- Covers the right side and half the roof of a small unmanned helicopter's middle body. It carries no flight load and comes off sideways for service. 120 a year.
- Datum: mast axis x = y = 0, ground z = 0, nose toward -x, this side +y.
- Neighbouring shells: flanks at y = 60, roof at z = 377 (the stern shell's, behind x = 84, at z = 360), 12 mm shoulders. Seams at x = -292, x = 84 and y = 0. Under the roof seam, a foam seal on the left shell presses up from x = -186 to -68.
- M3 posts end at y = 51.5, at (x, z) = (-226, 291), (-164, 291) and (54, 254).
- A hatch lies ahead of the line (-106, 278) to (-226, 398), and a deck cover behind the line (55, 271) to (-89, 400). The inner faces of both are at y = 52.7, but below about z = 316 the deck cover steps in by 2.2 mm. The hatch's roof has its underside at z = 369.1, and the deck cover's top is at z = 342. From that top a turret of 61 mm diameter rises round the mast to z = 363. Ahead of it the front servo's rod, 6.5 mm thick, passes up through the sloping roof at about (x, y) = (-38.5, -2).
- Lamp plug 34 x 10 at (-144, 353). Vent membranes 42 x 14 are stuck inside the flank at (-85, 354) and (-4, 286), against rain.
- A 35 mm fan at (-100.5, 284), its face at y = 54.5, needs outside air. Below, a belly plate closes the body ahead of x = -205.5. Behind that lies the battery, 98 mm wide with its top at z = 237 and its long edges rounded to 3 mm, and the keel is open beside it.
- Rain, sun, handling.

At 120 a year a mould for this stepped skin would not pay, so it is sintered in PA12 and painted. With no flight load, a 1.2 mm wall is enough; only the roof's slope down to the hatch is thicker, 3.3 to 4.1 mm.

The posts end 8.5 mm inside the flank. I therefore sink bevelled bays into the skin, with their floor from y = 51.5 to 52.7. The floor rests on the posts, and the hatch lies on it, so the same screws hold hatch and shell at the two front posts.

Elsewhere inside the hatch and deck bays, roof and flank are open, and the covers close them. The roof stops 0.15 mm short of the centre, which leaves a 0.3 mm seam, and its plain underside presses on the foam seal.

Six slots of 26 x 3 mm stand in front of the fan and give about 456 mm² of inlet. The air leaves at the open keel, by a gap of at least 4.5 mm between this skin's lower edge and the battery. Over the 289 mm from x = -205 to 84 that is some 1300 mm². The lamp's opening is 34.4 x 10.4 mm, 0.4 mm larger than its plug. Two rows of three slanted slots vent the body through the membranes. Rain can still enter by the fan's slots and by the roof's opening round the servo's rod, and leaves at the keel.

The part in CadQuery (millimetres):

```python
"""Right shell."""

import math
import cadquery as cq

WALL, GAP = 1.2, 0.3
HALF, KEEL, CROWN, STERN_TOP, SHOULDER_R = 60, 239, 377, 360, 12
NOSE_SEAM = -292
STERN_SEAM = 84
FLOOR_Y, RIM = 52.7, 9.5  # floor of the recesses in the flanks, width of their bevel
COVER_Y, HATCH_TOP, DECK_TOP, COVER_R = 53.9, 370.3, 342, 8
HATCH_BAY = [(-265, 278), (-106, 278), (-226, 398), (-385, 398)]
DECK_BAY = [(55, 271), (110, 271), (233, 400), (-89, 400)]
DECK_SLOPES = [(-62, CROWN), (-12, DECK_TOP), (171, DECK_TOP), (201, STERN_TOP)]
LOW_BAYS = [[(-137, 219), (133, 219), (73, 267), (-92, 267)], [(115, 219), (264, 219), (211, 267), (170, 267)]]
VENT_ROWS, VENT_PITCH, VENT = [(-85, 354), (-4, 286)], 13, (9.5, 5.5, 70)
LAMP, LAMP_SIZE = (-144, 353), (40, 15, 7)
TURRET_R = 30.5
DRAINS = (43, 214)
FAN_X = -100.5
TRAY_BARS = [(-307, 291), (-226, 291), (-164, 291)]
WAIST_POST = (54, 254)
POWER_AT = (-113, 284)
SWASH_R = 38.5
Z = cq.Vector(0, 0, 1)


def outline(points, r=0):
    """A polygon. Its corners have the radius r, or the one that a point gives as its third number."""
    corners = [p[:2] for p in points]
    sketch = cq.Sketch().polygon([*corners, corners[0]])
    for p in points:
        if radius := p[2] if len(p) > 2 else r:
            corner = cq.selectors.NearestToPointSelector((p[0], p[1], 0))
            sketch = sketch.vertices(corner).fillet(radius).reset()
    return sketch


def grown(points, d):
    """An anticlockwise polygon moved outward by d."""
    pts, out = [cq.Vector(*p[:2]) for p in points], []
    for k, p in enumerate(pts):
        ways = (p - pts[k - 1], pts[(k + 1) % len(pts)] - p)
        a, b = (w.normalized().cross(Z) for w in ways)
        q = p + (a + b) * (d / (1 + a.dot(b)))
        out.append((q.x, q.y))
    return out


def arch(x0, x1, half, z0, z1, r):
    """A length of the fuselage's section: flat flanks and top, round shoulders."""
    section = outline([(-half, z0), (half, z0), (half, z1, r), (-half, z1, r)])
    return cq.Workplane("YZ", origin=(x0, 0, 0)).placeSketch(section).extrude(x1 - x0)


def through(points, r=0):
    """A side view's outline, run right across the aircraft."""
    return cq.Workplane("XZ").placeSketch(outline(points, r)).extrude(HALF + 5, both=True)


def bevelled(points, t, r=4):
    """What a recess with a bevelled rim takes out of the right flank."""
    slope = RIM / (HALF - FLOOR_Y)
    layers = []
    for y, radius in ((FLOOR_Y - t, r + t), (HALF + 1, r + t + RIM / 2)):
        layer = grown(points, slope * (y - HALF) + t * math.hypot(1, slope))
        layers.append(outline(layer, radius).moved(cq.Location(cq.Vector(0, 0, -y))))
    return cq.Workplane("XZ").placeSketch(*layers).loft(ruled=True)


def hatch_bay(t):
    (front, low), (rear, _) = grown(HATCH_BAY, t - RIM)[:2]
    top = HATCH_TOP - WALL - 0.1 - t
    lean = top - low
    side = [
        (front, low, 4 + t),
        (rear, low, 4 + t),
        (rear - lean + t, top - t),
        (rear - lean + 26, top + 16),
        (front - lean - 30, top + 18),
        (front - lean + t, top - t),
    ]
    return (
        through(side)
        .union(bevelled(HATCH_BAY, t))
        .cut(arch(-420, -80, FLOOR_Y - t, KEEL, top, COVER_R - t - 1))
    )


def deck_bay(t):
    a, b, c, d = (cq.Vector(*p) for p in DECK_SLOPES)
    slopes = [p.toTuple() for p in (a + (a - b) * 0.6, b, c, d + (d - c) * 2)]
    return (
        through(grown(DECK_BAY, t - RIM), 4 + t)
        .union(bevelled(DECK_BAY, t))
        .union(through(grown(slopes, t)))
    )


def deck_opening():
    return through(grown(DECK_BAY, 4 - RIM)).intersect(
        arch(-90, 240, FLOOR_Y - WALL + 0.1, KEEL, DECK_TOP + 0.2, 3)
    )


def hatch_opening():
    low = TRAY_BARS[0][1] + 9
    room = cq.Workplane("XY", origin=(-420, -COVER_Y, low)).box(340, 2 * COVER_Y, CROWN - low, centered=False)
    return through(grown(HATCH_BAY, -RIM - 5)).intersect(room)


def waist_body(t):
    return (
        arch(NOSE_SEAM + GAP / 2 - t, STERN_SEAM - GAP / 2 + t, HALF - t, KEEL - t, CROWN - t, SHOULDER_R - t)
        .cut(hatch_bay(t))
        .cut(deck_bay(t))
        .cut(bevelled(LOW_BAYS[0], t))
    )


shell = waist_body(0).cut(waist_body(WALL)).cut(hatch_opening()).cut(deck_opening())

# everything left of the middle seam goes
left = (
    cq.Workplane("XZ", origin=((NOSE_SEAM + STERN_SEAM) / 2, GAP / 2, (KEEL + CROWN) / 2))
    .rect(400, 200)
    .extrude(HALF + 5)
)
shell = shell.cut(left)

turret = cq.Workplane("XY", origin=(0, 0, DECK_TOP - 5)).circle(TURRET_R + GAP).extrude(40)
swash = cq.Workplane("XY", origin=(-SWASH_R + 8, -1, DECK_TOP - 5)).slot2D(32, 16).extrude(40)
shell = shell.cut(turret).cut(swash)

vents = (
    cq.Workplane("XZ")
    .pushPoints([(x + dx, z) for x, z in VENT_ROWS for dx in (-VENT_PITCH, 0, VENT_PITCH)])
    .slot2D(*VENT)
    .extrude(HALF + 1, both=True)
)
lamp = (
    cq.Workplane("XZ")
    .pushPoints([LAMP])
    .slot2D(LAMP_SIZE[0] - 5.6, LAMP_SIZE[1] - 4.6)
    .extrude(HALF + 1, both=True)
)
drain = through([(DRAINS[0] + dx, KEEL + dz) for dx, dz in ((-1.5, -1), (1.5, -1), (1.5, 5), (-1.5, 5))], 1)
screws = (
    cq.Workplane("XZ")
    .pushPoints([*TRAY_BARS[1:], WAIST_POST])
    .circle(3.4 / 2)
    .extrude(HALF + 1, both=True)
)
shell = shell.cut(vents).cut(lamp).cut(drain).cut(screws)

# the fan draws through these slots, and its air leaves at the open keel
fan_slots = (
    cq.Workplane("XZ", origin=(FAN_X + 2, HALF, POWER_AT[1]))
    .rarray(1, 4.5, 1, 6)
    .slot2D(26, 3)
    .extrude(5, both=True)
)

result = shell.cut(fan_slots)
```
